- Collects indium along the left half of each long side of a hot table, and keeps people at least 120 from the hot parts.
- Datum: x from the table's middle to the left, y outward from the frame's face, z from the gate guides' top, on which it rests.
- Packers hold its back at y 3. M6 threads in the frame: x 70, 670, 1270 and 1870, z 62. The frame's top is at z 82.
- Indium falls from y 25, z 132. The plate's edge is at y 4 when hot, and a warm band stands out to y 25.
- Sliding gates beneath, with 20 mm ports, open at x 120 and 1920, y 57, for sweeping out crumbs.
- A closing plate is joined on at x 4, and a 4 mm rod along the inside of the rim thickens its cut edge. At the corner, a 45° mitre from x 2000 meets the end trough.
- Frozen indium must lift out by hand, clean: no copper, zinc or paint.
- Nothing may reach beyond y 300.
- 40 a year.

One folded channel does both jobs. It is 1.5 mm brushed 304, which keeps the indium clean, and laser cutting with three folds suits 40 a year.

The trough is 175 wide, so its outer wall stands at y 178. That is 174 from the hot plate and 153 from the band, against the 120 asked. A hand can still reach over.

The floor is 75 wide and catches the drip 20.5 from the back wall. From there the sheet rises 50 over the next 100, so crumbs can be swept down to the floor, where the drain holes are. An upright wall takes the rim to 100, which leaves 32 under the band's lower edge to get at the metal. Inside corners of 6 let a frozen bar lift out.

The back wall is 80 high and ends just below the frame's top. Its slots of 16 x 8 give the M6 screws 5 each way along the table, for fitting and for growth. The drain holes are 18, so each lies within the gate's 20 port while the trough is within 1 of its place. Moved by the slots' full 5, a hole still has 14 of its 18 open, enough for sweeping.

The part in FreeCAD (millimetres):

```python
"""Trough left. Its y starts at its own back, 3 out from the frame's face."""

import math
import FreeCAD as App
import Part
from FreeCAD import Vector

LENGTH = 4000
SHEET = 1.5
TROUGH_SLOT = (16, 8)
TROUGH_SEAM = 2.5
PACKER_T = 3
TROUGH_FLOOR = 75
TROUGH_OUT = 175
TROUGH_RISE = 50
TROUGH_H = 100
TROUGH_WALL, TROUGH_R = 80, 6  # round corners let the frozen indium lift out
TROUGH = [(0, TROUGH_WALL), (0, 0), (TROUGH_FLOOR, 0), (TROUGH_OUT, TROUGH_RISE), (TROUGH_OUT, TROUGH_H)]
TROUGH_SCREW_X = (70, 670, 1270, 1870)
TROUGH_SCREW_H = 62
GATE_X = (135, 1935)
DRAIN_D = 18
DRAIN_AT = (-15, 57)


def holes(d, z0, z1, at):
    return [Part.makeCylinder(d / 2, z1 - z0, Vector(x, y, z0)) for x, y in at]


def slots(length, width, y0, y1, at):
    """Slots along X through a wall that faces Y, at points (x, z)."""
    r = width / 2
    h = length / 2 - r
    cutters = []
    for x, z in at:
        outline = Part.Wire([
            Part.LineSegment(Vector(x - h, y0, z - r), Vector(x + h, y0, z - r)).toShape(),
            Part.Arc(Vector(x + h, y0, z - r), Vector(x + h + r, y0, z), Vector(x + h, y0, z + r)).toShape(),
            Part.LineSegment(Vector(x + h, y0, z + r), Vector(x - h, y0, z + r)).toShape(),
            Part.Arc(Vector(x - h, y0, z + r), Vector(x - h - r, y0, z), Vector(x - h, y0, z - r)).toShape(),
        ])
        cutters.append(Part.Face(outline).extrude(Vector(0, y1 - y0, 0)))
    return cutters


def legs_of(path, t, r):
    """The flat legs of a folded section as (start, end, normal, degrees of the bend that follows).
    path is one face of the sheet in (y, z); the metal lies to its left; r is the inside radius."""
    points = [Vector(0, *p) for p in path]
    ways = [(b - a).normalize() for a, b in zip(points, points[1:])]
    turns = [0, *(math.atan2(u.cross(v).x, u.dot(v)) for u, v in zip(ways, ways[1:])), 0]
    setback = [(r + t if a > 0 else r) * math.tan(abs(a) / 2) for a in turns]
    return [(points[i] + way * setback[i], points[i + 1] - way * setback[i + 1], Vector(0, -way.z, way.y), math.degrees(turns[i + 1]))
            for i, way in enumerate(ways)]


def leg_ends(span, mitres, point, normal, t):
    """Where a leg begins and ends along X at a point of its section; a mitred end runs out at 45 degrees with y."""
    out = min(point.y, point.y + normal.y * t)
    return span[0] - mitres[0] * out, span[1] + mitres[1] * out


def strip(a, a0, a1, b, b0, b1):
    """Flat face between two lines along X, through the section points a and b."""
    corners = [a + Vector(a0, 0, 0), a + Vector(a1, 0, 0), b + Vector(b1, 0, 0), b + Vector(b0, 0, 0)]
    return Part.Face(Part.makePolygon(corners + corners[:1]))


def folded(path, t, span, mitres, r):
    """Sheet folded about lines along X. span: (from, to) for all legs."""
    legs = legs_of(path, t, r)
    pieces = []
    for i, (a, b, normal, turn) in enumerate(legs):
        (a0, a1), (b0, b1) = (leg_ends(span, mitres, p, normal, t) for p in (a, b))
        pieces.append(strip(a, a0, a1, b, b0, b1).extrude(normal * t))
        if turn:
            c0, c1 = leg_ends(span, mitres, legs[i + 1][0], legs[i + 1][2], t)
            x0, x1 = max(b0, c0), min(b1, c1)
            edge = strip(b, x0, x1, b + normal * t, x0, x1)
            centre = b + normal * (r + t if turn > 0 else -r)
            pieces.append(edge.revolve(centre, Vector(math.copysign(1, turn), 0, 0), abs(turn)))
    return pieces[0].multiFuse(pieces[1:]).removeSplitter()


hand = 1

trough = folded(TROUGH, SHEET, (TROUGH_SEAM + SHEET, LENGTH / 2), (0, 1), TROUGH_R)
trough = trough.cut(slots(*TROUGH_SLOT, 0, SHEET, [(x, TROUGH_SCREW_H) for x in TROUGH_SCREW_X]))
trough = trough.cut(holes(DRAIN_D, 0, SHEET, [(x + hand * DRAIN_AT[0], DRAIN_AT[1] - PACKER_T) for x in GATE_X]))

result = trough
Part.show(result)
```
